Each end of a motor's 18 stator teeth needs a part that keeps the winding off the iron's edge and holds the coil in place while a 2 mm needle winds it; that makes 10,800 a year. Measured from the motor's axis and the stack's end face, the tooth is 8 mm wide, with a 2 mm hole at 66 mm radius, and the slot liners beside it stand 2.5 mm out; the coil lies from 53 to 64.9 mm radius with end turns 5 mm high, and a circuit board must rest 10 mm above the stack. Nothing may reach inside 50.6 mm radius, where the rotor runs, or outside 68.2 mm, and the winding is potted and may reach 110 °C.

At 10,800 a year a mould is worth making. PBT with 30% glass, V0, insulates and stands the winding's heat.

The wire lies on a saddle 7.9 mm wide and 2.5 mm high, as high as the liners stand out. It therefore passes from film to plastic without nearing the stack's edge, and 1 mm radii ease it round. Two curved cheeks hold the coil in. They are 10 mm high, and the board rests on the outer one.

Each cheek spans 16° of the 20° tooth pitch. At the inner cheek that leaves about 3.5 mm between neighbours for the needle. The cheeks lie between 50.8 and 67.6 mm radius, inside both limits.

A 1.9 mm peg locates the cap in the stack until the wire holds it. The mould parts at the face on the stack. Cheeks and hollow have 0.5° of draft; the saddle's sides and the peg are straight, but at 2.5 mm or less they still let go. The saddle is hollowed from below to 1.1 mm, the same wall as the cheeks, so most of it cools evenly. The end at the peg stays solid, 3.5 mm long with the cheek and 2.5 mm thick; it cools last and may sink a little, which does no harm there.

The model, in FreeCAD:

```python
"""Tooth cap. Sits on the end of the tooth on +x, between two liners: a saddle for the wire between two cheeks, pegged to the stack.

The saddle is as high as the liners stand out, so the wire lies on film all along the tooth and never nears the stack's edge."""

import math
import FreeCAD as App
import Part
from FreeCAD import Vector

LEAD_IN = 0.5  # corner radius of the hollow under the saddle
EDGE = 0.3  # chamfer on the peg's tip
STATOR_D = 140
TOOTH_W = 8
PEG_D = 1.9
PEG_L = 2.5
PEG_R = 66
LINER_OVERHANG = 2.5
CAP_INNER, CAP_OUTER, CAP_WALL, CAP_ARC, CAP_DRAFT, CAP_ROOT_R = 50.8, 66.5, 1.1, 16, 0.5, 0.3
SADDLE_W, SADDLE_T, SADDLE_R = TOOTH_W - 0.1, LINER_OVERHANG, 1
COIL_INNER = 53
END_TURN_T = 5
COIL_END = SADDLE_T + END_TURN_T
RING_GAP = 2.5
CAP_H = COIL_END + RING_GAP
Z = Vector(0, 0, 1)


def polar(radius, angle):
    return radius * math.cos(math.radians(angle)), radius * math.sin(math.radians(angle))


def hollow_outline(z):
    """Rounded rectangle of the hollow at height z, drawn in by the draft."""
    radius = LEAD_IN - z * math.tan(math.radians(CAP_DRAFT))
    x_min, x_max = COIL_INNER + LEAD_IN, PEG_R - PEG_D - LEAD_IN
    y = SADDLE_W / 2 - CAP_WALL - LEAD_IN
    centres = [Vector(x_max, y, z), Vector(x_min, y, z), Vector(x_min, -y, z), Vector(x_max, -y, z)]
    edges = []
    for i, centre in enumerate(centres):
        edges.append(Part.makeCircle(radius, centre, Z, 90 * i, 90 * (i + 1)))
        offset = Vector(*polar(radius, 90 * (i + 1)), 0)
        edges.append(Part.makeLine(centre + offset, centres[(i + 1) % 4] + offset))
    return Part.Wire(edges)


cap = Part.makeBox(CAP_OUTER - CAP_INNER, SADDLE_W, SADDLE_T, Vector(CAP_INNER + CAP_WALL / 2, -SADDLE_W / 2, 0))
cap = cap.makeFillet(SADDLE_R, [
    e for e in cap.Edges
    if e.CenterOfMass.z > SADDLE_T - 0.01 and abs(e.CenterOfMass.y) > SADDLE_W / 2 - 0.01
])

# the cheeks: drafted rings, cut to length by a wedge whose sides lean in by the same draft
draft = CAP_H * math.tan(math.radians(CAP_DRAFT))
wedge = Part.Face(Part.makePolygon([
    Vector(0, 0, 0),
    Vector(*polar(STATOR_D, -CAP_ARC / 2), 0),
    Vector(*polar(STATOR_D, CAP_ARC / 2), 0),
    Vector(0, 0, 0),
])).extrude(Vector(draft / math.sin(math.radians(CAP_ARC / 2)), 0, CAP_H))
for radius in (CAP_INNER, CAP_OUTER):
    section = Part.Face(Part.makePolygon([
        Vector(radius, 0, 0),
        Vector(radius + CAP_WALL, 0, 0),
        Vector(radius + CAP_WALL - draft, 0, CAP_H),
        Vector(radius + draft, 0, CAP_H),
        Vector(radius, 0, 0),
    ]))
    section.rotate(Vector(0, 0, 0), Z, -CAP_ARC)
    ring = section.revolve(Vector(0, 0, 0), Z, 2 * CAP_ARC)
    cap = cap.fuse(ring.common(wedge))
cap = cap.removeSplitter()

# the roots, where the saddle's sides and top meet the cheeks
cap = cap.makeFillet(CAP_ROOT_R, [
    e for e in cap.Edges
    if e.BoundBox.XLength < 1
    and 0.01 < e.CenterOfMass.z < SADDLE_T + 0.01
    and abs(e.CenterOfMass.y) < SADDLE_W / 2 + 0.01
])

hollow_h = SADDLE_T - CAP_WALL
hollow = Part.makeLoft([hollow_outline(0), hollow_outline(hollow_h)], True, True)
hollow = hollow.makeFillet(CAP_ROOT_R, [e for e in hollow.Edges if e.CenterOfMass.z > hollow_h - 0.01])
cap = cap.cut(hollow)

peg = Part.makeCylinder(PEG_D / 2, PEG_L, Vector(PEG_R, 0, -PEG_L))
peg = peg.makeChamfer(EDGE, [e for e in peg.Edges if e.CenterOfMass.z < -PEG_L + 0.01])
cap = cap.fuse(peg).removeSplitter()

result = cap
Part.show(result)
```
